- Top plate of a small six-legged walking robot's body. It holds the upper pivots of the six legs and carries a tray.
- Datum: plate centre, X along the body.
- Leg pivots at (±224, ±116) and (0, ±150) mm. At each, an M3 rod stands in a press-in nut with a 4.2 mm shank, and a 7.5 mm spacer foot rests on the plate. Each pushes up to 40 N sideways, 12 mm above the plate.
- Six posts below at (±192.2, ±84.2) and (0, ±105) mm, with spigots 4.4 mm in diameter and 1.2 mm high, tapped M3.
- Leg brackets swing round each pivot. Keep clear beyond 35 mm radius, 85° either side of outward (diagonal at the corners, straight across at the middle).
- The tray is 150 mm wide, weighs 0.3 kg loaded, and lies along the centre line.
- Wiring under the middle should be seen and reached from above.
- Dry lab, handled by students; weight matters.
- 2 a year.

Every interface lies in one plane, so this is a flat plate, laser-cut from 1.5 mm 6061-T6. Nothing is bent, so the harder alloy is no drawback.

An opening of 330 x 110 mm shows the wiring and saves about 146 g. The tray still bears on 20 mm each side. The rails beside the opening are 52 mm wide. With 1.5 N in the middle of the 192 mm between posts, a rail sags about 0.2 mm.

Short arms with ends of 16 mm radius carry the pivots, well inside the 35 mm that the brackets leave. The post holes are 4.6 mm, so the spigots line the deck up. The 1.5 mm sheet is thicker than the spigots are high, so a screw clamps the sheet. The nut holes are 4.2 mm.

Outline and opening are broken 0.3 mm on both faces for hands and leads. Two countersunk spare holes lie near one end.

The part in FreeCAD (millimetres):

```python
"""Upper deck."""

import math
import FreeCAD as App
import Part
from FreeCAD import Vector

DECK_T = 1.5
STANDOFF_D = 4.2
HIP_X, HIP_Y, MID_HIP_Y, CORNER_ANGLE = 224, 116, 150, 45
DECK_END = 214
UPPER_SIDE = 107
ARM_L = 75
ARM_ROOT = 30
UPPER_ARM_R = 16
ARM_BLEND = 15
OPENING, OPENING_R = (330, 110), 16
EDGE_BREAK = 0.3  # on both faces, round the outline and the opening
SPARE_HOLES, SPARE_D, SPARE_SINK = [(189, -28), (189, 28)], 6, 8
POST_INSET = 45
SPIGOT_HOLE = 4.6
LEGS = {"near left": (-HIP_X, -HIP_Y, CORNER_ANGLE - 180), "near middle": (0, -MID_HIP_Y, -90), "near right": (HIP_X, -HIP_Y, -CORNER_ANGLE),
        "far left": (-HIP_X, HIP_Y, 180 - CORNER_ANGLE), "far middle": (0, MID_HIP_Y, 90), "far right": (HIP_X, HIP_Y, CORNER_ANGLE)}
Z = Vector(0, 0, 1)
STATIONS = [App.Placement(Vector(x, y, 0), App.Rotation(Z, station + 180)) for x, y, station in LEGS.values()]
POSTS = [station.multVec(Vector(POST_INSET, 0, 0)) for station in STATIONS]


def arc_outline(edges):
    outline = []
    for before, edge in zip([edges[-1], *edges], edges):
        curve = Part.LineSegment if len(edge) == 1 else Part.Arc
        outline.append(curve(before[-1], *edge).toShape())
    return Part.Face(Part.Wire(outline))


def drop(head, radius, tip, tip_radius):
    """Two circles and their common tangents."""
    head, tip = Vector(*head), Vector(*tip)
    along = (tip - head).normalize()
    angle = math.degrees(math.acos((radius - tip_radius) / (tip - head).Length))
    left, right = (App.Rotation(Z, way * angle).multVec(along) for way in (1, -1))
    return arc_outline([[head - along * radius, head + right * radius], [tip + right * tip_radius], [tip + along * tip_radius, tip + left * tip_radius], [head + left * radius]])


def upright_edges(shape):
    return [e for e in shape.Edges if e.BoundBox.ZLength > DECK_T / 2]


def deck_blank(side, arm_radius):
    arm = drop((ARM_L, 0, 0), ARM_ROOT, (0, 0, 0), arm_radius).extrude(Vector(0, 0, DECK_T))
    blank = Part.makeBox(2 * DECK_END, 2 * side, DECK_T, Vector(-DECK_END, -side, 0))
    blank = blank.multiFuse([arm.transformed(station.toMatrix()) for station in STATIONS]).removeSplitter()
    # the arms' tangent points lie within 0.003 of the side, so the tolerance is tight
    roots = [e for e in upright_edges(blank)
             if math.isclose(abs(e.CenterOfMass.y), side, abs_tol=1e-5) or math.isclose(abs(e.CenterOfMass.x), DECK_END, abs_tol=1e-5)]
    return blank.makeFillet(ARM_BLEND, roots)


deck = deck_blank(UPPER_SIDE, UPPER_ARM_R)
opening = Part.makeBox(*OPENING, DECK_T, Vector(-OPENING[0] / 2, -OPENING[1] / 2, 0))
opening = opening.makeFillet(OPENING_R, upright_edges(opening))
deck = deck.cut(opening)
deck = deck.makeChamfer(EDGE_BREAK, [e for e in deck.Edges if e.BoundBox.ZLength < DECK_T / 2])

holes = [Part.makeCylinder(SPIGOT_HOLE / 2, DECK_T, post) for post in POSTS]
holes += [Part.makeCylinder(STANDOFF_D / 2, DECK_T, station.Base) for station in STATIONS]
for x, y in SPARE_HOLES:
    sink_depth = (SPARE_SINK - SPARE_D) / 2
    holes.append(Part.makeCylinder(SPARE_D / 2, DECK_T, Vector(x, y, 0)))
    holes.append(Part.makeCone(SPARE_D / 2, SPARE_SINK / 2, sink_depth, Vector(x, y, DECK_T - sink_depth)))
for hole in holes:
    deck = deck.cut(hole)

result = deck
Part.show(result)
```
